Two identical pinions in a toy robot's head each drive a 36-tooth gear of module 1 and 20° pressure angle at a centre distance of 24 mm, one for the main drive and one for a timing crank. Each sits on a 4.7 mm cross axle with arms 1.84 mm thick, with a fixed beam 4.1 mm from its middle plane on one side, and must stay in place along the axle without a fastener. The main drive has a clutch that slips at 0.18 N m on the large gear, both directions are used, the mesh may run dry, and we need two a year.

The centre distance leaves 24 - 18 = 6 mm of pitch radius, so twelve teeth. At slip they carry 0.18 / 0.018 = 10 N. Even on the 3.5 mm of width at the tips, with a Lewis factor of 0.2, that is 14 MPa, and PA12 breaks at about 45 MPa.

So the gear can be sintered, teeth and all. Each tooth is 0.16 mm thinner than half the pitch, which gives the mesh play for the powder's scatter. The roots are round, to spare them a sharp notch. The teeth are bevelled on both sides, and the body is 7.8 mm wide.

The cross hole carries the torque by its shape. It is broached to 1.77 mm, 0.07 mm under the axle's arms, and that grip alone keeps the gear from wandering. Between hole and roots 2.2 mm of wall remains.

The model, in build123d:

```python
"""Gear 12, with its middle plane on z = 0 and a tooth in line with each arm of the cross hole. The branch for BULL teeth is for the timing crank's gear, and is idle here."""

import math
from functools import cache
from build123d import *

M = 8
THICK = 7.8
HOLE = 4.9
ARM = 1.84
GRIP = 0.07  # a cross hole is this much narrower than the arms of its axle: only friction holds a gear or bush along it
ADDENDUM, DEDENDUM, BACKLASH, PRESSURE = 0.85, 1.2, 0.16, 20
PINION = 12
BULL = 36


def polar(radius, degrees):
    return radius * math.cos(math.radians(degrees)), radius * math.sin(math.radians(degrees))


@cache
def cross_gap():
    """The section of a cross hole: the sides of its two bars grip the axle, and their flat ends clear its tips."""
    with BuildSketch() as section:
        Rectangle(HOLE - GRIP, ARM - GRIP)
        Rectangle(ARM - GRIP, HOLE - GRIP)
    return section.sketch


def turned(*points):
    """A round body from its half section, (radius, z)."""
    with BuildPart() as body:
        with BuildSketch(Plane.XZ):
            with BuildLine():
                Polyline(*points, close=True)
            make_face()
        revolve(axis=Axis.Z)
    return body.part


def both_ways(*points):
    return [*points, *((r, -z) for r, z in reversed(points) if z)]


@cache
def cross_hole(reach=M / 2):
    with BuildPart() as hole:
        extrude(cross_gap(), amount=reach, both=True)
    return hole.part


def half_tooth(teeth, radius, pressure=PRESSURE):
    """Half the angle, in degrees, that an involute tooth takes up at this radius."""
    pitch, base = teeth / 2, teeth / 2 * math.cos(math.radians(pressure))
    involute = lambda r: math.tan(a := math.acos(min(base / r, 1))) - a
    return math.degrees((math.pi / 2 - BACKLASH) / 2 / pitch + involute(pitch) - involute(radius))


def toothed(teeth, flank):
    """The outline of a gear from three points, (radius, half angle), of a flank, and the radius that its rounded roots go down to."""
    root, *points = flank
    with BuildSketch() as wheel:
        with BuildLine():
            for k in range(teeth):
                a, step = k * 360 / teeth, 360 / teeth
                rise, fall = ([polar(r, a + way * h) for r, h in points] for way in (-1, 1))
                ThreePointArc(*rise)
                Line(rise[-1], fall[-1])
                ThreePointArc(*fall)
                ThreePointArc(fall[0], polar(root, a + step / 2), polar(points[0][0], a + step - points[0][1]))
        make_face()
    return wheel.sketch


def spur_outline(teeth):
    start, tip = max(teeth / 2 * math.cos(math.radians(PRESSURE)), teeth / 2 - DEDENDUM + 0.2), teeth / 2 + ADDENDUM
    return toothed(teeth, [teeth / 2 - DEDENDUM, *((r, half_tooth(teeth, r)) for r in (start, teeth / 2 + 0.15, tip))])


def double_bevel(teeth, web=()):
    """A wheel whose teeth are bevelled on both sides."""
    root, tip, half = teeth / 2 - DEDENDUM, teeth / 2 + ADDENDUM, THICK / 2
    with BuildPart() as wheel:
        extrude(spur_outline(teeth), amount=half, both=True)
        add(turned(*both_ways((tip + 0.3, 1.5), (root - 0.3, half), *web, (0, half))), mode=Mode.INTERSECT)
    return wheel.part


teeth = PINION

rim, half = teeth / 2 - DEDENDUM - 1.4, THICK / 2
with BuildPart() as part:
    add(Rot(0, 0, 180 / teeth) * double_bevel(teeth, [(rim, half), (rim - 0.1, 1.1), (4, 1.1), (3.9, half)]) if teeth == BULL else double_bevel(teeth))
    add(cross_hole(), mode=Mode.SUBTRACT)

result = part.part
```
